Behind the rear panel of a driverless cart lies its battery. This part closes the opening, and is taken off by hand for a battery change. Annual need: 150.

- Opening: 436 mm wide and 200 mm high in a 2 mm sheet panel, lower edge 95 mm above the floor. The outside should be flush.
- It stands on the opening's lower edge, tips outwards by 12° about that edge, then lifts off. Three hooks, 40 mm wide, reach 20 mm up its back at 95 mm pitch about the centre line, and catch behind the panel. Their tips reach 20 mm below that edge, and at 12° they meet a keeper inside the cart, which holds the open door.
- Four tabs, 40 mm wide, are welded to the panel's back and reach 20 mm into the opening, so that the door can't go inwards: two at the upper edge, 180 mm either side of the centre line, and two at the lower edge, 47.5 mm either side.
- Two bought cam locks hold the top: 19 mm barrels with flats 16 mm apart, 148 mm either side of the centre line, 261 mm above the floor. They must not turn in the door.
- Someone may push the open door outwards with 30 N at its top edge.
- Dry indoor use.

A flat sheet is enough, because locks and hooks hold it at top and bottom. I take 2 mm 5052, the panel's own thickness, so that it lies flush.

It is 434 × 199 mm. That leaves 1 mm at each side and at the top for paint and for tipping. There is no gap below, since the door stands on that edge.

The open door bends most just above the hooks. Even if only the 120 mm of sheet over them worked, 30 N × 179 mm gives 5,370 / 80 = 67 MPa, about a third of yield.

The lock holes are 19.2 mm round with flats 16.2 mm apart. The flats take the key's torque, so the barrels can't turn. Laser cutting makes outline and holes in one pass. The hooks are welded on before powder coating.

CAD program (FreeCAD, mm):

```python
"""Door, drawn lying on its inner face: x runs across from the centre line, y up from the floor (the heights named _Z), z outwards."""

import FreeCAD as App
import Part
from FreeCAD import Vector

RIGHT, LEFT = -1, 1
SIDES = (RIGHT, LEFT)
SKIN = 2
DOOR_W, DOOR_Z, DOOR_TOP, DOOR_GAP = 436, 95, 295, 1
LOCK_Y = 148
LOCK_Z = 261
LOCK_D = 19
LOCK_FLATS = 16

door = Part.makeBox(DOOR_W - 2 * DOOR_GAP, DOOR_TOP - DOOR_GAP - DOOR_Z, SKIN,
                    Vector(DOOR_GAP - DOOR_W / 2, DOOR_Z, 0))
door = door.makeFillet(2, [e for e in door.Edges if e.BoundBox.ZLength > SKIN / 2])

# double-D holes of 19 mm cam locks
flat = LOCK_FLATS / 2 + 0.1
for side in SIDES:
    x = side * LOCK_Y
    hole = Part.makeCylinder(LOCK_D / 2 + 0.1, SKIN, Vector(x, LOCK_Z, 0))
    hole = hole.common(Part.makeBox(2 * flat, 2 * LOCK_D, SKIN, Vector(x - flat, LOCK_Z - LOCK_D, 0)))
    door = door.cut(hole)

result = door
Part.show(result)
```
